On a robot joint's plastic cover, this part hides and shelters two screw wells in the cap and the bonded seam down the cover's back, and service staff must be able to take it off without tools and put it back. With z from the side branch's axis, the cover is a 160 mm cylinder down to z -94; the cap above it starts at z 22 on the back, is 161.7 mm across there and 160 at z 86, then rounds over at 6 mm radius to a crown at z 97. The wells, 7 mm wide, lie 23 mm either side of the axis, in line with the seam, the cap's raised rim leaves a gap at least 31 mm wide at the back, and 120 are needed a year for outdoor use. On the arm's base joint a fixed foot cover laps round the turning cover up to z -88.5.

One band can cover all three places, because wells and seam lie in one plane. It starts at the front edge of the crown, runs over both wells and goes down the back to z -80.5. That keeps it 8 mm clear of the foot cover, but leaves the seam's last 14 mm uncovered, where the bond alone keeps water out. The band must run 6 mm further down, to z -86.5, which still clears the foot cover by 2 mm. The seam's last 8 mm then still depend on the bond, though on the base joint the foot cover laps round most of them. At 30 wide it drops into the rim's gap, which also keeps it straight.

The inside follows cap and cover with 0.05 mm to spare, except in the 5 mm below the cap, where it slopes over the cap's step and stands up to 0.9 mm off the cover. Double-sided tape holds it over the rest of its length. The wall is 1.45, and up to 1.7 near the crown's edge, thin enough to flex when someone peels it off. A flat strip of sheet would not lie on the domed crown and its 6 mm edge.

A mould for 120 a year of such a simple cover isn't worth its price, so it is printed in PA12 powder and painted. PA12 bends without cracking, which peeling asks for.

The part in build123d (millimetres):

```python
"""Large strap."""

import math
from dataclasses import dataclass
from build123d import *

BOND = 0.05
CAP_THIN_SIDE = 9
CAP_EDGE = 6
CAP_DRAFT = 0.75
STRAP_WIDTH = 30
STRAP_THICK = 1.5


@dataclass(frozen=True)
class Joint:
    """One size of joint. Its axis is z, with the output below and the cap above; its branch runs along x."""

    name: str
    cover: float  # diameters of barrel and branch, over the cover and over the housing
    cover_neck: float
    barrel: float
    neck: float
    room: float  # cored room round the motor
    front: float  # from the branch's axis to the output face and the cap's edge
    top: float
    dome: float  # rise of the cap's middle
    branch: float  # from the joint's axis to the branch's face and the cables' drop
    drop: float
    slant: float  # of the cap's seam
    skirt: tuple  # where the cover laps over the next one: bore, length
    spigot: tuple  # diameter, depth, screw, count
    bearing: tuple  # crossed rollers: bore, outside, width
    press_ring: tuple  # thickness, screw, count
    gear_room: float
    spline: tuple  # circular spline: outside, width, bolt circle, screw, count
    cup: tuple  # flexspline: outside, length
    boss: tuple  # its boss: bore, outside, thickness, bolt circle, screw, count
    motor: tuple  # stator's outside, its bore, rotor's bore, length
    can: tuple  # motor housing: outside, flange's diameter, its thickness, bolt circle, screw
    leads: tuple  # the motor's three cores: diameter, radius of their slot
    ledge: tuple  # the housing's ledge between gear and motor: thickness, bore
    torque: tuple  # N m: rated, from the motor at 75% efficiency; peak, within what the gear set repeats

    @property
    def seat(self):
        return self.press_ring[0] - self.front

    @property
    def shoulder(self):
        return self.seat + self.bearing[2]

    @property
    def hub(self):
        return self.shoulder - 5

    @property
    def cup_floor(self):
        return self.shoulder + 2

    @property
    def mesh(self):
        return self.cup_floor + self.cup[1]

    @property
    def front_bearing(self):
        return self.mesh + SHAFT_SEAL[2]

    @property
    def shelf(self):
        return self.mesh + self.ledge[0]

    @property
    def stator(self):
        start = self.shelf + PLATE_COLLAR + 2
        return start, start + self.motor[3]

    @property
    def window(self):
        return self.spline[0] / 2 + 4

    @property
    def rear(self):
        return self.stator[1] + MOTOR_BEARING[2] + 2

    @property
    def rear_bearing(self):
        return self.rear - 1 - PRELOAD_SPRING[2] - MOTOR_BEARING[2]

    @property
    def rim(self):
        return self.rear + CAP_SEAT - RIM_DROP


LARGE = Joint("Large", cover=160, cover_neck=150, barrel=150, neck=138, room=138, front=87, top=86, dome=11, branch=87, drop=59, slant=19, skirt=(151, 5.5),
              spigot=(120, 13, 5, 8), bearing=(90, 130, 16), press_ring=(6, 4, 8), gear_room=124, spline=(110, 14, 100, 5, 16), cup=(83, 39),
              boss=(26, 55, 5, 40, 8, 8), motor=(85, 56, 40, 48), can=(90, 109, 4, 100, 4), leads=(2.7, 38), ledge=(12, 80), torque=(270, 430))
PLATE_COLLAR = 2
MOTOR_BEARING = (25, 37, 7)
SHAFT_SEAL = (25, 32, 4)
PRELOAD_SPRING = (32, 36.6, 0.6)
STANDOFF = 14
BOARD = 1.6
CABLE_PLATE = 1.5
RIM_DROP = 8
BOARD_TOP = STANDOFF + BOARD
CAP_SEAT = BOARD_TOP + STANDOFF + CABLE_PLATE
CUT = Mode.SUBTRACT
HERE = Location()


def outline(points, radius=0):
    """A sketch through (x, y) or (x, y, corner radius)."""
    area = sum(a[0] * b[1] - a[1] * b[0] for a, b in zip(points, [*points[1:], points[0]]))
    with BuildSketch() as sketch:
        Polygon(*[p[:2] for p in (points if area > 0 else points[::-1])], align=None)
        for x, y, r, *_ in [(*p, radius) for p in points]:
            if r:
                fillet(sketch.vertices().sort_by_distance((x, y, 0))[0], r)
    return sketch.sketch


def slab(points, z0, z1, radius=0, mode=Mode.ADD, plane=Plane.XY):
    extrude(plane.offset(z0) * outline(points, radius), z1 - z0, dir=plane.z_dir, mode=mode)


def turned(points, lead=0.3, mode=Mode.ADD, place=HERE):
    """Revolves a profile of (diameter, z) or (diameter, z, corner radius); square outside corners get a lead-in chamfer."""
    rim = [Vector(p[0] / 2, p[1]) for p in points]
    sense = math.copysign(1, sum(a.cross(b).Z for a, b in zip(rim, rim[1:] + rim[:1])))
    profile = []
    for given, a, b, c in zip(points, rim[-1:] + rim, rim, rim[1:] + rim[:1]):
        into, out = (b - a).normalized(), (c - b).normalized()
        size = min(lead, 0.6 * (b - a).length, 0.6 * (c - b).length)
        if size and b.X and len(given) == 2 and sense * into.cross(out).Z > 0.999:
            profile += [(p.X, p.Y) for p in (b - into * size, b + out * size)]
        else:
            profile.append((b.X, b.Y, *given[2:]))
    revolve(place * Plane.XZ.location * outline(profile), Axis.Z.located(place), mode=mode)


def flare(s, z):
    """What the mould's draft adds to a diameter of the cap, from its edge down to that height."""
    return 2 * (s.top - z) * math.tan(math.radians(CAP_DRAFT))


def crown(s, grow, bottom):
    """The cap's outline, grown all round; below the seam it runs on along the cover."""
    d, low = s.cover + 2 * grow, s.top - CAP_THIN_SIDE - s.cover * math.tan(math.radians(s.slant)) - 1
    return [(0, bottom), (d, bottom), (d, low - 4), (d + flare(s, low), low), (d, s.top + grow, CAP_EDGE + grow), (0.45 * d, s.top + s.dome + grow, 1.4 * s.cover + grow),
            (0, s.top + s.dome + grow)]


s = LARGE

with BuildPart() as part:
    turned(crown(s, STRAP_THICK, s.skirt[1] + 1 - s.front), 0)
    turned(crown(s, BOND, -s.front), 0, CUT)
    slab([(-s.cover, -s.front), (0, -s.front), (0, s.cover / 2 + 0.5), (s.cover, s.cover / 2 + 0.5), (s.cover, s.cover), (-s.cover, s.cover)],
         -STRAP_WIDTH / 2, STRAP_WIDTH / 2, mode=Mode.INTERSECT, plane=Plane.XZ)

result = part.part
```
